A load port reads a pod's type by feeling, with sensing pins, which pads under the pod are filled. This part fills one pad.

Heights are from the pod's underside, upward.

- The pad is a recess 13 mm across and 1.5 deep. A bore of 10.0 mm, widening to 10.16, runs on up through a collar that ends at 9. Above it there are 10 mm of free room.
- The sensing pin presses up on the middle of the part with a few newtons; the part must not stand below the underside.
- It goes in by hand from below, without tools, and stays in when the pod is lifted, shaken or washed at 60 °C.
- 60,000 a year.

Pushing in by hand and staying put call for a snap fit, and polycarbonate is tough enough to bend once on the way in. The part is injection moulded, parted through its axis and both legs, so the barbs need no slide.

The head is 12.6 mm across and bears on the recess's ceiling, which takes the sensing pin's push. Its upper face rises toward the middle, so it touches at the bore's edge, 0.06 mm above its own rim. Its lower face is a shallow cone whose middle is drawn 0.3 mm above the underside. Drawn level with it, the middle would stand 0.2 mm below the underside when the part hangs by its barbs, and still 0.06 mm when pushed up. Raised, it stays 0.3 - 0.2 = 0.1 mm above the underside when hanging, and 0.3 - 0.06 = 0.24 mm when pushed up. The head is 1.5 mm thick in the middle and 0.9 at the rim.

Two legs, 4 mm wide and 1.6 thick, pass through the bore and hook over the collar with 0.2 - 0.06 = 0.14 mm of end play. Each barb stands at radius 5.5, so a leg bends 0.5 mm in the 10 mm bore. Over 7.7 mm of length that strains it by 1.5 x 1.6 x 0.5/7.7² = 2%, acceptable for a single fitting. At the collar's wider top, 0.42 mm of each barb still holds.

The model, in CadQuery:

```python
"""Info plug. Its head takes the port's sensing pin; two legs snap over the base's collar."""

import cadquery as cq

PLAY = 0.2    # height of the barbs above the collar's top
INFO_D = 10
INFO_HEAD = 1.5
INFO_H = 9
INFO_BARB = 0.6
INFO_RISE = 0.3    # height of the head's middle above the underside; more than PLAY, by which the part hangs down
UP = (True, True, False)


def turned(*corners):
    """A solid of revolution about z through corners (radius, z)."""
    return cq.Workplane("XZ").polyline(corners).close().revolve(360, (0, 0, 0), (0, 1, 0))


r, catch = INFO_D / 2 - 0.1, INFO_H + PLAY
legs = (
    turned((0, INFO_HEAD), (r, INFO_HEAD), (r, catch), (r + INFO_BARB, catch), (r + INFO_BARB, catch + 0.5), (r - 0.2, catch + 2.5), (0, catch + 2.5))
    .intersect(cq.Workplane("XY").box(2 * INFO_D, 4, 2 * INFO_H, centered=UP))
    .cut(cq.Workplane("XY").box(2 * r - 3.2, INFO_D, 2 * INFO_H, centered=UP))
)
head = turned((0, INFO_RISE), (r + 1.4, INFO_RISE + 0.3), (r + 1.4, INFO_HEAD), (0, INFO_HEAD + 0.3))

result = head.union(legs)
```
